A toy robot's left shin joins knee to ankle and hides a spring. Its outer half is wanted. Datum: the knee axis at the seam; x outward, y rearward, z up.

- Knee pin 3 x 46 mm. The thigh's boss ends at x 20.1. Its stop lug, 4.4 mm wide, lies at radius 8.3 from 45° to 70° above rearward and stands to x 21.9. The knee bends back 0 to 8°.
- Ankle pin 3 x 56 mm at z -67. The foot's hub ends at x 24.2. The foot has a stop 22.4 mm ahead of the ankle and 3.9 above it, to be met at 10° forward lean.
- A moving link runs at y 15, an H section 8 mm wide and 7 mm deep. Its two flanges reach from x -4 to 4, with a groove 3.4 mm wide between them on each face.
- The spring, 6 mm across in 0.9 wire, lies at x 8. Its upper hook needs an anchor at y 15, z -35, and pulls down with up to 18 N. It must not slip off.
- Round caps with 16.7 mm recesses cover both joints outside.
- The inner half is held by three thread-forming screws, 2.3 x 8 mm, at y -17, z -31; y 1, z -19; and y 1, z -50. Its tubes for them, 7.4 mm across at the tip, reach 2, 6 and 9 mm past the seam.
- A trim strip, cemented behind the seam, fills three notches in the front: z -21.7 to -15.7, -30.3 to -24.3 and -44.7 to -33.3, up to 8.4 mm from the seam.
- The thigh's tongue hangs into the open top down to z -9.5, from y -16 to 7.5 and out to x 8.
- Make 100,000 yearly.

The spring's anchor decides the inside of this part. A bare 3 mm post would have to reach some 13 mm from the wall to the hook, and 18 N would stress its root, 3.3 mm thick with the draft, to about 65 MPa, beyond ABS. So the post stands on a tall fin, 1.2 mm thick, that comes to within 0.8 mm of the hook's plane. The post's tip ends 0.6 mm from the plane of the link's flanges. If the spring shifts inward, its coils meet those flanges after 1.6 mm, and the hook would have to go nearly 4 mm to leave the post. So it can't slip off.

The shell is moulded in ABS with 2 mm walls and drawn outward, in line with both pivots. The pin holes are blind: once the halves close, the pins can't leave, and they need no clips. A spigot over each centres its cap.

In the knee's ear, a curved slot gives the thigh's lug 8° of travel. At the front, the hem lies about 8 mm above the ankle. Leaning 10° lowers it by nearly 4 mm, onto the foot's stop.

Three bosses for screws open toward the seam, so the outer face stays clean.

The part in FreeCAD (millimetres):

```python
"""Left shin outer."""

import math
import FreeCAD as App
import Part
from FreeCAD import Vector

FRONT = (0, -1, 0)
OUTER = (1, 0, 0)
WALL = 2.0
FINE = 1.2
DRAFT, CORE_DRAFT, LEAD_IN = 1.0, 0.6, 0.3
PLAY = 0.1
RUN = 0.2
PILOT_D, BOSS_D, TUBE_D = 1.9, 5.0, 7.6
NOSE = 1.0  # a boss enters its tube by NOSE
ANKLE_Z = 30
KNEE_Z = 97
LINK_Y = 15
KNEE_BEND = 8
SHIN = [[(z, -w, w, -f, b, n) for z, w, f, b, n in run] for run in (
    [(-78, 26.5, 21, 24, 3.5), (-64, 26.7, 21.3, 25.5, 3.4), (-52, 26.7, 22.3, 27, 2.9), (-42, 26, 24.1, 28, 2.6),
     (-31, 25, 25.5, 28, 2.5), (-18, 22.9, 24.4, 27.4, 2.8), (-11, 21.2, 23, 26.7, 3.3)],
    [(-11, 21.2, 23, 26.7, 3.3), (-7, 19.6, 20, 25.7, 3.8)])]
CAP_R = 10.2
SEAT_R = 8.3
SEAT_H = 0.9
PIN_D = 3
HUB_D = 7
KNEE_PIN = 46
ANKLE_PIN = 56
LINK_BAR = (8, 7)
LINK_WAY = (10, 23.8)
SPRING_X = 8
SPRING_SPAN = 32
SPRING_D = 6
HOOK_ROOM = 1.6
SHIN_SCREWS = [(-17, -31, 2), (1, -19, 6), (1, -50, 9)]
KNEE_X, KNEE_EAR, KNEE_SEAT, TONGUE_X, ANKLE_X, ANKLE_SEAT = 20.2, 13.8, 23.4, 8, 24.2, 29.7
KNEE_STOP, KNEE_STOP_H = (8.3, 45, 70, 4.4), 1.7  # radius, two angles, width
SHIN_HEM = [(-32, -58), (-14.5, -60, 4), (-10.5, -75, 5), (10.5, -75, 5), (16, -58, 4), (32, -54), (32, -90), (-32, -90)]
SHIN_PANELS = [[(-12, -19, 2), (-12.4, -27, 1), (12.4, -27, 1), (12, -19, 2)],
               [(-12.5, -29.5, 1), (-13, -42, 4), (0, -46, 6), (13, -42, 4), (12.5, -29.5, 1)]]
SHIN_BARS = [(-21.7, -15.7, 8.4, 8.4), (-30.3, -24.3, 8.4, 8.4), (-44.7, -33.3, 5.3, 7.8)]  # from z, to z, half widths there


def slope(degrees):
    return math.tan(math.radians(degrees))


def polar(r, degrees, about=(0, 0)):
    return about[0] + r * math.cos(math.radians(degrees)), about[1] + r * math.sin(math.radians(degrees))


def spot(side, u, v, h=0):
    """The point at u, v across the direction side, and h along it."""
    x, y, z = side
    return Vector(h * x, u, v) if x else Vector(u, h * y, v) if y else Vector(u, v, h * z)


def both(right):
    """The whole of a symmetric outline whose right half begins and ends on the middle."""
    whole = right + [(-u, *rest) for u, *rest in right[-2:0:-1]]
    return [c for k, c in enumerate(whole) if c[0] or c[1] != whole[k - 1][1]]


def oblong(u, v, wide, high, r=0):
    return [(u + a * wide / 2, v + b * high / 2, r) for a, b in ((-1, -1), (1, -1), (1, 1), (-1, 1))]


def outline(corners, place, inset=0):
    """Edges through corners (u, v) or (u, v, radius), moved inward by inset; place(u, v) sets them in space."""
    points = [complex(*c[:2]) for c in corners]
    ways = [(b - a) / abs(b - a) for a, b in zip(points, points[1:] + points[:1])]
    quotients = [way / ways[k - 1] for k, way in enumerate(ways)]
    turns = [math.atan2(q.imag, q.real) for q in quotients]
    sense = math.copysign(1, sum(turns))
    inward = [1j * way * complex(math.cos(turn / 2), -math.sin(turn / 2)) for way, turn in zip(ways, turns)]
    points = [p + sense * n * inset / math.cos(turn / 2) for p, n, turn in zip(points, inward, turns)]
    reaches = [max(c[2] - inset * math.copysign(1, sense * turn), 0.2) * abs(math.tan(turn / 2)) if any(c[2:]) else 0 for c, turn in zip(corners, turns)]
    room = [0.97 * abs(p - points[k - 1]) / max(reaches[k] + reaches[k - 1], 1e-9) for k, p in enumerate(points)]  # two radii share an edge
    bends = []
    for k, p in enumerate(points):
        reach = reaches[k] * min(1, room[k], room[(k + 1) % len(points)])
        bends.append([place(q.real, q.imag) for q in (p - ways[k - 1] * reach, p + inward[k] * reach * math.tan(turns[k] / 4), p + ways[k] * reach)])
    edges = []
    for reach, bend, following in zip(reaches, bends, bends[1:] + bends[:1]):
        if reach:
            edges.append(Part.Arc(*bend).toShape())
        edges.append(Part.makeLine(bend[2], following[0]))
    return edges


def closed_solid(faces):
    """The solid that the faces enclose."""
    skin = Part.makeCompound(faces)
    skin.sewShape()
    return Part.makeSolid(skin.Shells[0])


def pad(side, corners, start, end, draft=DRAFT):
    """The outline drawn along side from start to end, narrowing by its draft."""
    taper = abs(end - start) * slope(draft)
    low, high = [outline(corners, lambda u, v: spot(side, u, v, h), inset) for h, inset in ((start, 0), (end, taper))]
    faces = [Part.Face(Part.Wire(low)), Part.Face(Part.Wire(high))]
    for a, b in zip(low, high):
        if isinstance(a.Curve, Part.Line):
            (a0, a1), (b0, b1) = [[v.Point for v in e.Vertexes] for e in (a, b)]
            faces.append(Part.Face(Part.makePolygon([a0, a1, b1, b0, a0])))
        else:
            faces += Part.makeRuledSurface(a, b).Faces
    return closed_solid(faces)


def turned(side, at, profile):
    """The profile (radius, height) revolved about the axis along side through at."""
    section = Part.Face(Part.Wire(outline(profile, lambda r, h: spot(side, at[0] + r, at[1], h))))
    return section.revolve(spot(side, *at), Vector(*side), 360)


def rod(side, at, start, end, d, draft=CORE_DRAFT):
    """A round of diameter d at start, narrowing by its draft toward end; a negative draft widens it."""
    return turned(side, at, [(0, start), (d / 2, start), (d / 2 - abs(end - start) * slope(draft), end), (0, end)])


def bore(side, at, floor, mouth, d):
    """A cored hole of diameter d at its floor, opening by its draft toward the lead-in at its mouth."""
    lead, r = math.copysign(LEAD_IN, mouth - floor), d / 2 + abs(mouth - floor) * slope(CORE_DRAFT)
    return turned(side, at, [(0, floor), (d / 2, floor), (r, mouth - lead), (r + 1.5 * LEAD_IN, mouth + lead / 2), (0, mouth + lead / 2)])


def peg(side, at, root, tip, d):
    """A short parallel pin with a lead-in at its tip."""
    lead = math.copysign(LEAD_IN, tip - root)
    return turned(side, at, [(0, root), (d / 2, root), (d / 2, tip - lead), (d / 2 - LEAD_IN, tip), (0, tip)])


def arc_slot(side, r, first, last, d, start, end):
    """The room that a pin of diameter d sweeps at radius r from one angle to another, widening toward end."""
    def rim(h, half):
        at = lambda radius, angle: spot(side, *polar(radius, angle), h)
        cap = lambda angle, way: spot(side, *polar(half, angle + way, polar(r, angle)), h)
        mean = (first + last) / 2
        return Part.Wire([Part.Arc(*points).toShape() for points in (
            (at(r + half, first), at(r + half, mean), at(r + half, last)), (at(r + half, last), cap(last, 90), at(r - half, last)),
            (at(r - half, last), at(r - half, mean), at(r - half, first)), (at(r - half, first), cap(first, -90), at(r + half, first)))])
    return Part.makeLoft([rim(start, d / 2), rim(end, d / 2 + abs(end - start) * slope(CORE_DRAFT))], True, True)


def stop_slot(side, r, first, last, d, start, end):
    """The slot for a stop of width d: free at its flanks, and meeting the stop at its ends."""
    early = math.degrees((RUN - 0.03) / r)
    return arc_slot(side, r, first + early, last - early, d + 2 * RUN, start, end)


def blend(run, count):
    """Rows at even steps on curves that pass through the given rows and never overshoot them."""
    steps = [math.hypot(b[0] - a[0], max(abs(v - u) for u, v in zip(a[1:5], b[1:5]))) for a, b in zip(run, run[1:])]
    rates = [[(v - u) / h for u, v in zip(a, b)] for a, b, h in zip(run, run[1:], steps)]
    slopes = [rates[0], *([2 * p * q / (p + q) if p * q > 0 else 0 for p, q in zip(a, b)] for a, b in zip(rates, rates[1:])), rates[-1]]
    rows = []
    for i in range(count):
        s, k = i * sum(steps) / (count - 1), 0
        while k < len(steps) - 1 and s > steps[k]:
            s, k = s - steps[k], k + 1
        t, h = s / steps[k], steps[k]
        rows.append([(1 + 2 * t) * (1 - t) ** 2 * a + t * (1 - t) ** 2 * h * p + t * t * (3 - 2 * t) * b + t * t * (t - 1) * h * q
                     for a, b, p, q in zip(run[k], run[k + 1], slopes[k], slopes[k + 1])])
    return rows


def sections(skin, inset):
    """The rows of each run, ready to loft, moved inward by inset square to the skin."""
    runs = [blend(run, 2 if len(run) == 2 else 2 * len(run)) for run in skin]
    low, high = skin[0][0][0], skin[-1][-1][0]
    fine = [blend(run, 20 * len(run)) for run in skin]

    def size(z, i, way):
        pairs = [(complex(a[0], way * a[i]), complex(b[0], way * b[i])) for run in fine for a, b in zip(run, run[1:])]
        line = [p - 1j * inset * (b - a) / abs(b - a) for a, b in pairs for p in (a, b)]
        line = [line[0] - 9, *line, line[-1] + 9]
        found = [a.imag + (b - a).imag * (z - a.real) / (b - a).real for a, b in zip(line, line[1:]) if a.real <= z < b.real]
        return way * (min if inset > 0 else max)(found)

    def moved(row):
        z = low + inset + (row[0] - low) * (high - low - 2 * inset) / (high - low)
        return [z, size(z, 1, -1), size(z, 2, 1), size(z, 3, -1), size(z, 4, 1), row[5]]
    return [[moved(row) if inset else row for row in run] for run in runs]


def spline(points, first, last):
    """The smooth cubic curve through points at even parameters, with the given end tangents."""
    start, finish = points[0] + first / 3, points[-1] - last / 3
    right = [p * 12 for p in points[1:-1]]
    right[0] = right[0] - start * 3
    right[-1] = right[-1] - finish * 3
    diagonal = [7.0] + [8.0] * (len(right) - 2) + [7.0]
    for k in range(1, len(right)):
        factor = 2 / diagonal[k - 1]
        diagonal[k] -= 2 * factor
        right[k] = right[k] - right[k - 1] * factor
    inner = [right[-1] * (1 / diagonal[-1])]
    for k in range(len(right) - 2, -1, -1):
        inner.append((right[k] - inner[-1] * 2) * (1 / diagonal[k]))
    curve = Part.BSplineCurve()
    curve.buildFromPolesMultsKnots([points[0], start, *inner[::-1], finish, points[-1]], [4] + [1] * len(right) + [4],
                                   [float(k) for k in range(len(points))], False, 3)
    return curve.toShape()


def contours(skin, inset=0, draft=1.5 * DRAFT):
    """Run by run, the curves of a skin on the outer side of its seam, drafted toward that side."""
    runs = sections(skin, inset)
    low, high = runs[0][0][0], runs[-1][-1][0]

    def curve(z, x0, depth, u0, u1, n):
        up, lean, step = (z - low) / (high - low), depth * slope(draft), math.pi / 16

        def at(across, out):
            u = (u0 + u1) / 2 + across * ((u1 - u0) / 2 - lean * out)
            return spot(OUTER, u, z - (2 * up - 1) * depth * out * slope(draft * 0.5), depth * out)
        rays = [(math.cos(k * step), math.sin(k * step) * (k < 16)) for k in range(17)]
        points = [at(*(t / (abs(c) ** n + s ** n) ** (1 / n) for t in (c, s))) for c, s in rays]
        return spline(points, at(1, step) - at(1, 0), at(-1, 0) - at(-1, step))
    return [[curve(*row) for row in run] for run in runs]


def chord(curve):
    return Part.makeLine(curve.Vertexes[0].Point, curve.Vertexes[-1].Point)


def half(skin, inset=0):
    """The solid on the outer side of a skin's seam."""
    curves = contours(skin, inset)
    faces = [Part.makeLoft([Part.Wire([c]) for c in run], False, len(run) == 2, False, 8).Faces[0] for run in curves]
    ends = [curves[0][0], curves[-1][-1]]
    seam = [e for face in faces for e in face.Edges if abs(e.CenterOfMass.x) < 1e-4]
    rim = Part.Wire(Part.sortEdges(seam + [chord(c) for c in ends])[0])
    return closed_solid([*faces, *(Part.Face(Part.Wire([c, chord(c)])) for c in ends), Part.Face(rim)])


def depth_at(room, side, at):
    """How far the room reaches along side."""
    u, v = at[0] + 0.1, at[1] + 0.1
    ray = Part.makeLine(spot(side, u, v, -5), spot(side, u, v, 60))
    return max(p.Point.dot(Vector(*side)) for p in room.common(ray).Vertexes)


def hollow(shell, side, room, ribs, bosses):
    """Cores a half shell out to room, leaving its ribs. bosses: pilot holes for screws."""
    columns = [rod(side, at, -1, 50, BOSS_D, -CORE_DRAFT) for *at, _ in bosses]
    shell = shell.cut(room.cut(columns + ribs))
    for *at, reach in bosses:
        shell = shell.cut(rod(side, at, reach, -1, TUBE_D + 2 * RUN, -CORE_DRAFT))
        shell = shell.fuse(peg(side, at, reach + 0.5, reach - NOSE, BOSS_D - 2 * PLAY))
        shell = shell.cut(pilot(side, at, reach - NOSE, depth_at(room, side, at) - 1))
    return shell


def pilot(side, at, mouth, floor):
    """A screw's pilot hole with its lead-in, no deeper than a core pin can stand."""
    deep = min(abs(floor - mouth), 9 * PILOT_D)
    return bore(side, at, mouth + math.copysign(deep, floor - mouth), mouth, PILOT_D - 2 * deep * slope(CORE_DRAFT))


def cap_boss(foot, r, base, top):
    """A round boss along +x that rises from x = base to a cap's seat, with the spigot that centres the cap."""
    crown = [(r, top - 0.1), (SEAT_R, top), (SEAT_R - 0.2, top + SEAT_H - 0.2), (0, top + SEAT_H)]
    return turned(OUTER, (0, 0), [(0, base), (foot, base), (r + 0.6, top - 1), *crown])


SHIN_L = KNEE_Z - ANKLE_Z
LINK_WINDOW = (sum(LINK_WAY) / 2, LINK_WAY[1] - LINK_WAY[0], LINK_BAR[0] / 2 + 1)  # its middle, length and half width


def shin_bar(low, high, foot, top):
    return both([(0, low - 0.2), (foot, low, 0.8), (top, high, 0.8), (0, high + 0.2)])


def shin_shell(side):
    ankle, (link_y, link_long, link_wide) = Vector(0, 0, -SHIN_L), LINK_WINDOW
    raised = half(SHIN, -0.8)
    panels = [solid for panel in SHIN_PANELS for solid in raised.common(pad(side, panel, 12, 32)).Solids]
    shell = half(SHIN).fuse(panels)
    shell = shell.cut(pad(side, SHIN_HEM, -1, 32, draft=-DRAFT))
    ear = turned(side, (0, 0), [(0, 15), (KNEE_EAR + 0.2, 15), (KNEE_EAR, KNEE_X), (0, KNEE_X)])
    shell = shell.fuse(ear.common(pad(side, oblong(0, -11.9, 30, 10), 14, 22, draft=0)).Solids)
    shell = shell.fuse([cap_boss(KNEE_EAR, CAP_R + 0.9, KNEE_X, KNEE_SEAT),
                        cap_boss(11.6, CAP_R + 0.4, 23.5, ANKLE_SEAT).translated(ankle)])
    room = half(SHIN, WALL).fuse([rod(side, (0, 0), 20, ANKLE_SEAT - WALL, 18.4, 8).translated(ankle),
                                  pad(side, oblong(0, -77, 30, 6), 0, 23)])
    ribs = [rod(side, (0, 0), ANKLE_X + 0.3, 34, HUB_D, -CORE_DRAFT).translated(ankle)]
    # the ankle spring's post, on a tall fin; its tip stands so near the link that the hook stays on
    ribs += [rod(side, (LINK_Y, SPRING_SPAN), LINK_BAR[0] / 2 + 0.6, 34, PIN_D, -CORE_DRAFT).translated(ankle),
             *(pad(side, oblong(LINK_Y, SPRING_SPAN + way * high / 2, FINE, high), start, 34, draft=-CORE_DRAFT).translated(ankle)
               for way, high, start in ((1, 27, SPRING_X + HOOK_ROOM / 2), (-1, 18, SPRING_X + SPRING_D / 2 + 1)))]
    shell = hollow(shell, side, room, ribs, SHIN_SCREWS)
    shell = shell.cut([bore(side, (0, 0), KNEE_PIN / 2 + RUN, KNEE_X, PIN_D + PLAY),
                       bore(side, (0, 0), ANKLE_PIN / 2 + RUN, ANKLE_X + 0.3, PIN_D + PLAY).translated(ankle),
                       pad(side, oblong(0, -8.5, 25.6, 7), -1, 17.6), pad(side, oblong(-9, -8, 17, 6), -1, TONGUE_X + 0.4),
                       pad(side, oblong(link_y, -8, link_long, 6), -1, link_wide),
                       *(pad(FRONT, shin_bar(*bar), 21.2, 30, draft=0) for bar in SHIN_BARS)])
    radius, first, last, wide = KNEE_STOP
    shell = shell.cut(stop_slot(side, radius, first - KNEE_BEND, last, wide, KNEE_X + KNEE_STOP_H + RUN, KNEE_X - 1))
    return shell.removeSplitter()


result = shin_shell(OUTER)
Part.show(result)
```
